Between motor and track wheel of a pool robot sits one double gear, running in pool water with no other lubricant.

It turns on a fixed 8 mm stainless pin. Depths from the robot's middle: the support's face is at 132.8 mm, the underside of the pin's head, 12 mm across and 1.6 mm high, at 148.6 mm.

Motor gear: 24 teeth, module 2, 20°, its axis 48 mm away, face from 133 to 141 mm. Wheel: an internal ring of 50 teeth, same module, its axis 35 mm away, teeth from 143 mm to a web at 151 mm.

The motor gives 0.7 N m at 100 rpm, and 1.5 N m at its current limit. Grit may get in, so leave backlash. Quantity: 20,000 a year.

The centre distances settle the teeth: 24 toward the motor and 15 toward the ring. Acetal is the natural choice for wet gears on a steel pin, and moulding makes both rows in one shot, true to each other.

The pinion is the weak row. At 1.5 N m it carries 1.5 / 0.015 = 100 N over 7 mm of contact. Teeth that ran straight down into sharp corners would be only 2.82 mm thick there. With the load 4.2 mm above, that would be 6 x 100 x 4.2 / (7 x 2.82²) = 45 MPa, and the sharp corners would raise it by half or more, past acetal's yield at about 65 MPa. So the pinion's roots have a radius of 1 mm and the large gear's 0.5 mm, which still clear the mating teeth. The pinion's weakest section is then 3.04 mm thick and 3.6 mm below the load: 6 x 100 x 3.6 / (7 x 3.04²) = 33 MPa. Even with this radius the notch effect is about 1.3, which makes it 43 MPa, two thirds of yield. The teeth are thinned by 0.2 mm for backlash.

Solid, the gear would sink and warp. I core it from the motor side, which leaves about 2.5 mm under the large teeth and 2.4 mm under the pinion's. A disc between the two rows stiffens the thin web.

The hub bears on the pin over 15.4 mm, with 0.2 mm of play at each end. Its 8.2 mm bore widens slightly toward both ends, so that two core pins can draw. The pin's head sits in a 13 mm recess, 0.8 mm clear of the wheel's web.

The model, in CadQuery:

```python
"""Step gear."""

import math
import cadquery as cq

MODULE, BACKLASH = 2, 0.4
PINION_TEETH = 15
GEAR_TEETH = 24
GEAR_ROOT, PINION_ROOT = 0.5, 1  # radii at the roots of the teeth, which end short of the mating teeth


def polar(r, degrees):
    return r * math.cos(math.radians(degrees)), r * math.sin(math.radians(degrees))


GEAR_IN, GEAR_OUT, PINION_IN, PINION_OUT = 133, 141, 142.7, 150
PIN_D = 8
PIN_SEAT = 148.6


def tan(degrees):
    return math.tan(math.radians(degrees))


def peg(d, z0, z1, draft=0.75):
    """A round boss or hole of diameter d at z0 that narrows by its draft toward z1."""
    h = abs(z1 - z0)
    direction = cq.Vector(0, 0, 1 if z1 > z0 else -1)
    return cq.Workplane(obj=cq.Solid.makeCone(d / 2, d / 2 - h * tan(draft), h, cq.Vector(0, 0, z0), direction))


def toothed(teeth, z0, z1, radius, thinner=BACKLASH / 2, tip=1.0, root=1.25):
    """Involute teeth of 20 degrees, with a tooth on +x and a radius at their roots."""
    r = MODULE * teeth / 2
    base, high, low = r * math.cos(math.radians(20)), r + tip * MODULE, r - root * MODULE
    middle = (base + high) / 2

    def involute(a):
        return math.tan(a) - a

    def half(q):
        flank = involute(math.radians(20)) - involute(math.acos(min(base / q, 1)))
        return math.degrees((math.pi * MODULE / 2 - thinner) / 2 / r + flank)

    def at(q, way, k):
        return polar(q, 360 * k / teeth + way * half(q))

    plane = cq.Workplane("XY", origin=(0, 0, z0))
    outline = plane.moveTo(*at(low, -1, 0))
    for k in range(teeth):
        outline = (
            outline.lineTo(*at(base, -1, k))
            .threePointArc(at(middle, -1, k), at(high, -1, k))
            .lineTo(*at(high, 1, k))
            .threePointArc(at(middle, 1, k), at(base, 1, k))
            .lineTo(*at(low, 1, k))
        )
        if k < teeth - 1:
            outline = outline.lineTo(*at(low, -1, k + 1))
    face = cq.Face.makeFromWires(outline.close().val())
    face = face.fillet2D(radius, [v for v in face.Vertices() if math.hypot(v.X, v.Y) < low + 0.1])
    return cq.Workplane("XY", origin=(0, 0, z0)).newObject([face.outerWire()]).toPending().extrude(z1 - z0)


gear = (
    toothed(GEAR_TEETH, GEAR_IN, GEAR_OUT, GEAR_ROOT)
    .union(peg(MODULE * (PINION_TEETH + 2) + 0.5, GEAR_OUT, PINION_IN))
    .union(toothed(PINION_TEETH, PINION_IN, PINION_OUT, PINION_ROOT))
    .cut(peg(MODULE * GEAR_TEETH - 10, GEAR_IN, GEAR_OUT - 1.8, draft=2))
    .cut(peg(MODULE * PINION_TEETH - 9.5, GEAR_IN, PIN_SEAT - 2.7))
    .union(peg(PIN_D + 5, PIN_SEAT - 2, GEAR_IN))
)
for z in (GEAR_IN, PINION_OUT):
    gear = gear.cut(peg(PIN_D + 0.2, GEAR_OUT, z, draft=-0.5))
gear = gear.cut(
    cq.Workplane("XY", origin=(0, 0, PIN_SEAT - 0.2)).circle((PIN_D + 5) / 2).extrude(PINION_OUT - PIN_SEAT + 0.2)
)

result = gear
```
